Cloth trimmings fall from an overlock machine's knife and must slide down the front, away from the feed mechanism behind. Design the guard that does this.

Coordinates in mm: x right, y rear, z up from the table. The knife cuts at x 85, y 50 to 58, z 110. Fixing faces on the bed:
- front face y 24, from z 22 to 40, with an M4 hole at x 82, z 32; above it the bed slopes back toward y 46 at z 106, but ends at z 62
- side wall x 120, facing left, with M4 holes at y 34, z 124 and 143.

Keep clear of a fixed block that ends at x 83 and fills y 28 to 62 between z 60 and 71, of a screw head that reaches x 88 at y 40, z 84, and of the knife arm, whose barrel comes forward to y 46 between x 86 and 112. There is no load but lint and an operator's hand. 1,200 a year.

This is a light cover with two fixing faces at right angles. The trimmings drop from x 85 and y 50 to 58. A sheet that only passed in front of the knife arm would end at y 45, and they would fall 5 to 13 mm behind it, into the feed. So the guard has a chute that reaches back under the knife, and an upright part above it, joined by a strap at the right. It is one sheet of 1 mm DC01 steel: laser cut, folded four times and painted.

The chute has two folds. From the front face it leans back 18° from upright as far as y 30, z 63, and from there 40° to y 59, z 98, which is 1 mm behind the last of the trimmings. Even 40° from upright is steep enough for lint to slide.

The upright part has one fold. Its rear face is at y 45, 1 mm in front of the knife arm's barrel, and at the right a flange turns forward and lies on the side wall. It ends at z 114, so that the trimmings pass below it, and at x 98, which leaves the knife open. A push of 20 N at the middle of its free edge bends it back about 0.2 mm, so it stays clear of the barrel.

The strap is 9.5 mm wide and has one fold. It leaves the chute's slope at y 44.5, z 80.5 and stands upright from there. A slit of 1 mm parts it from the top of the chute, which keeps 20 mm of width, from x 86 to 106, for the trimmings to slide through. In the flat sheet the chute ends 11 mm short of the upright part, so both can be cut from it.

The chute is 42 mm wide at the foot. Higher up its left edge steps back to x 86, which clears the fixed block by 3 mm and lets little fall between chute and knife. There the sheet passes 1.3 mm behind the screw head, an M4 hexagon, so the guard is slid in from the front and below, along the chute's slope. Three holes of 4.5 mm take the M4 screws with some room for the folds' tolerance.

The chute's top right corner is cut off at 45°, from x 100, z 98 to x 106, z 92. The upper looper's bar slides past there with a set screw at y 60. A full corner would be less than 1 mm in front of that screw, and a hand could press the sheet against it. The cut edge stays 3 mm to the side of the screw's path.

On its one screw in the front face the chute alone could turn against the knife. The strap ties it to the two screws in the side wall, which prevent that.

The part in CadQuery (millimetres):

```python
"""Chip guard: a chute, and an upright part above it, in one sheet."""

import math
import cadquery as cq

PAD = 149
WALL_X = 120
FRONT_Y = 24
GUARD_SCREWS, CHUTE_SCREW = [(34, 124), (34, 143)], (82, 32)
CHUTE = [(FRONT_Y, 40), (46, 106)]

t, (low, high) = 1, CHUTE
near = cq.selectors.NearestToPointSelector

def faces(line):
    """Corners of a sheet's front and rear faces, from the y, z of its centre line."""
    leans = [math.atan2(b[0] - a[0], b[1] - a[1]) for a, b in zip(line, line[1:])]  # from upright
    front, rear = [], []
    for (y, z), a, b in zip(line, leans[:1] + leans, leans + leans[-1:]):
        m = t / 2 / math.cos((b - a) / 2)
        dy, dz = m * math.cos((a + b) / 2), m * math.sin((a + b) / 2)
        front.append((y - dy, z + dz))
        rear.append((y + dy, z - dz))
    return front, rear


# Chute sheet: two bends, inside radius t
front, rear = faces([(FRONT_Y - t / 2, 25), (FRONT_Y - t / 2, low[1] + 3), (30, 63), (59, 98)])
mid_x = (74.5 + 116.5) / 2
chute = (
    cq.Workplane("YZ", origin=(74.5, 0, 0))
    .polyline(front + rear[::-1])
    .close()
    .extrude(116.5 - 74.5)
    .edges(near((mid_x, *rear[1])) + near((mid_x, *rear[2])))
    .fillet(t)
    .edges(near((mid_x, *front[1])) + near((mid_x, *front[2])))
    .fillet(2 * t)
)
chute = chute.cut(
    cq.Workplane("XZ")
    .polyline([
        (70, 44), (76, 44), (86, 54), (86, 99),
        (99, 99), (106, 92),  # corner clear of the upper looper's bar
        (106, 78), (117, 78), (117, 100), (70, 100),  # room for the strap and its slit
    ])
    .close()
    .extrude(-60)
)
chute = chute.cut(cq.Workplane("XZ").center(*CHUTE_SCREW).circle(4.5 / 2).extrude(-30))

# Upright part, bent round to the side wall, with its lower front corner rounded
y1 = high[0] - 1.5 - t / 2  # its front face
wall = (
    cq.Workplane("XY", origin=(0, 0, 114))  # the trimmings pass below
    .polyline([
        (98, y1), (WALL_X - t, y1), (WALL_X - t, 25),
        (WALL_X, 25), (WALL_X, y1 + t), (98, y1 + t),
    ])
    .close()
    .extrude(PAD - 114)
    .edges(near((WALL_X - t, y1, (114 + PAD) / 2)))
    .fillet(t)
    .edges("|Z and >X and >Y")
    .fillet(2 * t)
    .edges("<Y and <Z")
    .fillet(6)
)
wall = wall.cut(
    cq.Workplane("YZ", origin=(115, 0, 0)).pushPoints(GUARD_SCREWS).circle(4.5 / 2).extrude(10)
)

# Strap from the chute's slope to the upright part, with one bend; its ends run into both
front, rear = faces([(35.8, 70), (y1 + t / 2, 80.5), (y1 + t / 2, 116)])
mid_x = (107 + 116.5) / 2
strap = (
    cq.Workplane("YZ", origin=(107, 0, 0))
    .polyline(front + rear[::-1])
    .close()
    .extrude(116.5 - 107)
    .edges(near((mid_x, *front[1])))
    .fillet(t)
    .edges(near((mid_x, *rear[1])))
    .fillet(2 * t)
)

result = chute.union(strap).union(wall)
```
